Ten hinge pins of a hydraulic pipe arm must be kept from sliding out or turning, at both ends, by a part that a fitter can remove with one spanner; twelve arms a year make 240 pieces. Just outside the arm's face the pins are 68.9 mm across, and each has a cross slot there, 10.5 mm wide at one end and 14 mm at the other, whose flat floor lies 27 mm from the pin's axis. The face has two M8 threads, 50 mm from the axis towards the slot's open side and 45 mm to either side; allow 0.25 kN·m of turning at each end, offshore.

A flat bar lying on the arm's face, with one long edge in the slot, stops both movements. Its edge stands 27.2 mm from the pin's axis, 0.2 mm off the slot's floor, and so reaches 7.2 mm into the pin. At 9.53 mm thick it has about 1 mm of play in the narrow slot, which places the pin. The wide slot leaves 4.5 mm in all. It is centred on the bar as drawn, so a welded arm may come out some 2.2 mm wider or narrower than drawn.

Turning presses the slot's floor on the edge about 21 mm off centre: 250 / 0.021 = 12 kN, of which the nearer M8 screw takes some 9 kN. The bar is 40 x 120 mm, which leaves material round both 9 mm holes. In S355 it is laser-cut with 8 mm corners, drilled and painted, and the same piece serves both ends. The 8 mm along the edge that enters the pin are masked and greased instead: 0.3 mm of paint on each surface would fill the gap at the slot's floor and take 0.6 mm of the play in the narrow slot.

The model, in build123d:

```python
"""Keeper."""

from build123d import *

T10 = 9.53
CLEAR = {6: 6.6, 8: 9, 10: 11, 12: 13.5, 16: 17.5, 20: 22, 24: 26}  # screw holes
KEEPER_IN = 27.2
KEEPER_W = 40
KEEPER_L = 120
KEEPER_BOLTS = [(50, -45), (50, 45)]


def under(thickness):
    """The sketch plane of a plate that lies evenly about z = 0."""
    return Plane.XY.offset(-thickness / 2)


def outline(*corners):
    """A polygon; a third number rounds that corner."""
    with BuildSketch() as sketch:
        Polygon(*(corner[:2] for corner in corners), align=None)
        for u, v, radius in (corner for corner in corners if len(corner) == 3):
            fillet(sketch.vertices().sort_by_distance((u, v, 0))[0], radius)
    return sketch.sketch


def span(u0, u1, v0, v1, *radius):
    return outline(*((u, v, *radius) for u, v in ((u0, v0), (u1, v0), (u1, v1), (u0, v1))))


def holes(diameter, spots):
    with Locations(*spots):
        Circle(diameter / 2, mode=Mode.SUBTRACT)


with BuildPart() as keeper:
    with BuildSketch(under(T10)):
        add(span(KEEPER_IN, KEEPER_IN + KEEPER_W, -KEEPER_L / 2, KEEPER_L / 2, 8))
        holes(CLEAR[8], KEEPER_BOLTS)
    extrude(amount=T10)

result = keeper.part
```
